- Holds the hinged cover of a motor starter shut. It must snap in when the cover is pushed to, open by a downward push from outside, and take a padlock with a 7 mm shackle.
- Datum: the latch's pivot, a 7 mm shoulder with 3.4 mm between its plate and its head.
- Cover: 1.5 mm steel, front face 24 mm in front of the pivot. Its slot is 6.2 mm wide and runs from 25 mm to 2 mm below pivot height.
- Stop pin: 7 mm in diameter, 0.6 mm in front of the pivot and 18.1 mm above.
- Return spring: 0.7 mm wire, 36 mm between its eyes when fitted, far eye 17 mm behind the pivot and 42.3 mm above.
- Load: a hand pulling at the locked cover.
- Yearly need 1,500; dry indoor air.

Snapping, releasing and locking all happen in one plane, so a flat lever is enough. It is laser-cut from 3 mm DC01, which fits the pivot's 3.4 mm gap, then zinc plated.

The nose passes through the slot and carries a tooth that stands 5 mm above the slot's upper edge, 0.6 mm in front of the cover. The tooth bears at almost the same height as the pivot, so a pull on the cover hardly tries to turn the latch.

The top of the nose slopes, starting 3 mm below the slot's edge. A closing cover therefore rides up the slope and pushes the latch down. After 14.4 degrees the tooth is 1.4 mm clear of the edge.

The tail holds the spring 25 mm from the pivot and rests against the stop pin. The padlock hole is 7.3 mm, 8 mm in front of the cover. A shackle through it cannot pass the 6.2 mm slot.

The part in build123d (millimetres):

```python
"""Latch. x runs inward from the cover's front face, y up from the cover's lower edge; the pivot is at (24, 146)."""

from math import cos, radians, sin
from build123d import *

PLATE = 3
LATCH_SLOT_AT, LATCH_SLOT = (8.2, 132.5), (6.2, 23)
PIVOT_HOLE = 7.3
LATCH_AT = (24, 146)
LATCH_TAIL = 25
LATCH_ANGLE = 120
LATCH_GAP = 0.6
SPRING_EYE = 5
SPRING_HOLE = 3
PADLOCK_AT = (-8, 139)


def polar(r, angle, at=(0, 0)):
    return (at[0] + r * cos(radians(angle)), at[1] + r * sin(radians(angle)))


LATCH_EYE = polar(LATCH_TAIL, LATCH_ANGLE, LATCH_AT)


def holes(d, places):
    """Round holes in the sketch at hand."""
    with Locations(*places):
        Circle(d / 2, mode=Mode.SUBTRACT)


def arm(p, q, width):
    """A round-ended bar from p to q in the sketch at hand."""
    SlotCenterPoint((Vector(p) + Vector(q)) / 2, q, width)


def outline(points, r):
    """A polygon with rounded corners in the sketch at hand."""
    with BuildSketch() as shape:
        Polygon(*points, align=None)
        fillet(shape.vertices(), r)
    add(shape.sketch)


with BuildPart() as latch:
    with BuildSketch():
        face, neck = -LATCH_GAP, LATCH_SLOT_AT[1] + LATCH_SLOT[1] / 2 - 0.3
        outline([(24, 138), (24, 150), (12, neck), (face, neck), (face, 149), (-5, 149), (-23, 141), (-23, 134), (0, 130)], 0.8)
        with Locations(LATCH_AT):
            Circle(9)
        arm(LATCH_AT, LATCH_EYE, 2 * SPRING_EYE)
        holes(PIVOT_HOLE, [LATCH_AT, PADLOCK_AT])
        holes(SPRING_HOLE, [LATCH_EYE])
    extrude(amount=PLATE)

result = latch.part
```
